Cover for the wheeled platform of a surgical robot. It hides ballast and jacks and is wiped with disinfectant daily. Datum: the chassis plate's top face and the column's axis.

- Column: rises through the cover, 316 mm long and 260 mm wide, with rounded corners.
- Chassis skirts: end at the datum face. In plan they reach 303 mm ahead of the axis and 705 mm behind. They are 655 mm wide over two front horns with a hollow between, and 435 mm wide behind. The cover must overlap them.
- Ballast: 60 mm high, from 190 to 610 mm behind the axis and 300 mm wide; its screw heads reach 72 mm.
- Four jack screws need a key from above: 243 mm ahead, 272 mm to each side; and 622 mm behind, 157 mm to each side. The key needs a 22 mm passage. A rubber plug for a 22 mm hole closes each one when no key is in it.
- Fixing: four blocks, glued inside the cover's long sides 120 and 520 mm behind the axis, stand on the chassis plate. M6 screws hold them from below.
- Fluids must run off.
- 25 a year.

At 25 a year a large shell has to come from one cheap tool, so I form it from ABS sheet and trim it. The wall is 3.2 mm on average, and thinner at the horns' corners: with its trim, the sheet stretches to about one and a half times its area, so it starts at 5 mm.

Forming sets the shape. The sides lean 5°, the top edge is rounded to 38 mm, and the collar round the column leans 12° with a 14 mm blend, so the sheet releases and does not tear at a corner. The collar's opening clears the column by 0.6 mm and stands above the deck, which keeps puddles out of the gap.

The top is crowned in both directions, with radii of 6,500 and 2,500 mm, and peaks 95 mm above the chassis. Fluid runs off, and the ballast's screw heads keep 11 mm of air. The rim hangs 9 mm below the chassis face, outside the skirts, and a 5 mm step above it forms a bead that stiffens the edge. Four 22 mm holes for the jack key are cut plumb. The deck leans up to 7.6° there, so holes square to it would leave an upright key only 21.4 mm at the front, 0.6 mm too little. Along the slope a plumb hole measures 22.2 mm, which the plug's rim still covers. A shallow round button sits behind the column.

CAD program (CadQuery, mm):

```python
"""Platform cover. z = 0 is the floor, and the chassis plate's top face lies at z = 113; x points backward from the column's axis."""

import math
import cadquery as cq

DECK_PLAN = [(-200, 0, 230), (-308, -200, 60), (-308, -332, 58), (-168, -332, 58), (-68, -222, 170), (678, -222, 85), (725, 0, 700)]
COLUMN_PLAN = [(-158, -64, 100), (-100, -130, 50), (100, -130, 50), (158, -64, 100)]
BEAD_Z, BEAD_TOP, BEAD_STEP, BEAD_ROUND = 104, 116, 5, 6
DECK_TOP, DECK_CROWN_X, DECK_CROWN_R, DECK_CAMBER_R, DECK_EDGE_R, DECK_DRAFT, DECK_T = 208, 250, 6500, 2500, 38, 5, 3.2
COLLAR_Z, COLLAR_TOP, COLLAR_DRAFT, COLLAR_BLEND = 180, 222, 12, 14
DECK_BUTTON_X, DECK_BUTTON_R, DECK_BUTTON_RISE = 365, 80, 2.5
JACKS = [(-243, -272), (-243, 272), (622, -157), (622, 157)]
KEY_HOLE = 22


def whole(half):
    """A plan that is symmetric about the x axis, counter-clockwise."""
    return half + [(x, -y, r) for x, y, r in reversed(half) if y]


def corner_arcs(corners, z, inset=0):
    """The arcs that round a counter-clockwise polygon: start, middle, end."""
    arcs = []
    for before, (x, y, r), after in zip(corners[-1:] + corners, corners, corners[1:] + corners[:1]):
        a, b = math.atan2(y - before[1], x - before[0]), math.atan2(after[1] - y, after[0] - x)
        swing = (b - a + math.pi) % math.tau - math.pi
        side = math.copysign(1, swing)
        inward = lambda t: cq.Vector(-math.sin(t), math.cos(t), 0) * side
        centre = cq.Vector(x, y, z) + inward(a + swing / 2) * (r / math.cos(swing / 2))
        radius = r - side * inset
        arcs.append([centre - inward(a + swing * f) * radius for f in (0, 0.5, 1)])
    return arcs


def rounded(corners, z, inset=0):
    arcs, edges = corner_arcs(corners, z, inset), []
    for arc, following in zip(arcs, arcs[1:] + arcs[:1]):
        edges += [cq.Edge.makeThreePointArc(*arc), cq.Edge.makeLine(arc[2], following[0])]
    return cq.Wire.assembleEdges(edges)


def prism(corners, inset, z0, z1, taper):
    """The plan from z0 to z1; with a taper it narrows on the way."""
    return cq.Workplane("XY").add(rounded(corners, z0, inset)).toPending().extrude(z1 - z0, taper=taper)


DECK, COLUMN = whole(DECK_PLAN), whole(COLUMN_PLAN)


def crown(drop):
    return cq.Solid.makeTorus(
        DECK_CROWN_R - DECK_CAMBER_R,
        DECK_CAMBER_R - drop,
        cq.Vector(DECK_CROWN_X, 0, DECK_TOP - DECK_CROWN_R),
        cq.Vector(0, -1, 0),
    )


def deck_body(wall=0):
    """The cover's outside, or the face that lies a wall further in."""
    shoulder_z, lip = BEAD_TOP + BEAD_STEP - 0.4 * wall, (BEAD_TOP - BEAD_Z) * math.tan(math.radians(DECK_DRAFT))
    collar_out = 0.6 + DECK_T + (COLLAR_TOP - COLLAR_Z) * math.tan(math.radians(COLLAR_DRAFT))

    deck = (
        prism(DECK, BEAD_STEP + wall, shoulder_z, COLLAR_TOP, DECK_DRAFT)
        .intersect(crown(wall))
        .faces("%TORUS")
        .edges()
        .fillet(DECK_EDGE_R - wall)
        .union(prism(COLUMN, wall - collar_out, COLLAR_Z, COLLAR_TOP, COLLAR_DRAFT))
    )
    top = max(deck.faces("%TORUS").vals(), key=lambda f: f.Area())
    deck = deck.newObject(top.innerWires()[0].Edges()).fillet(COLLAR_BLEND + wall)

    sections = ((BEAD_Z, -lip), (BEAD_TOP - 0.4 * wall, 0), (shoulder_z, BEAD_STEP))
    deck = deck.union(cq.Workplane(obj=cq.Solid.makeLoft([rounded(DECK, z, inset + wall) for z, inset in sections], ruled=True)))
    for z, radius in ((BEAD_TOP - 0.4 * wall, BEAD_ROUND + DECK_T - wall), (shoulder_z, BEAD_ROUND + wall)):
        deck = deck.edges().filter(lambda e: abs(e.Center().z - z) < 0.01).fillet(radius)

    button = cq.Workplane("XY", origin=(DECK_BUTTON_X, 0, DECK_TOP + DECK_BUTTON_RISE - DECK_BUTTON_R))
    return deck.union(button.sphere(DECK_BUTTON_R - wall, angle1=50))


# plumb, for the jacks' upright key
key_holes = (
    cq.Workplane("XY", origin=(0, 0, BEAD_Z))
    .pushPoints(JACKS)
    .circle(KEY_HOLE / 2)
    .extrude(DECK_TOP - BEAD_Z)
)

result = deck_body().cut(deck_body(DECK_T)).cut(key_holes)
```
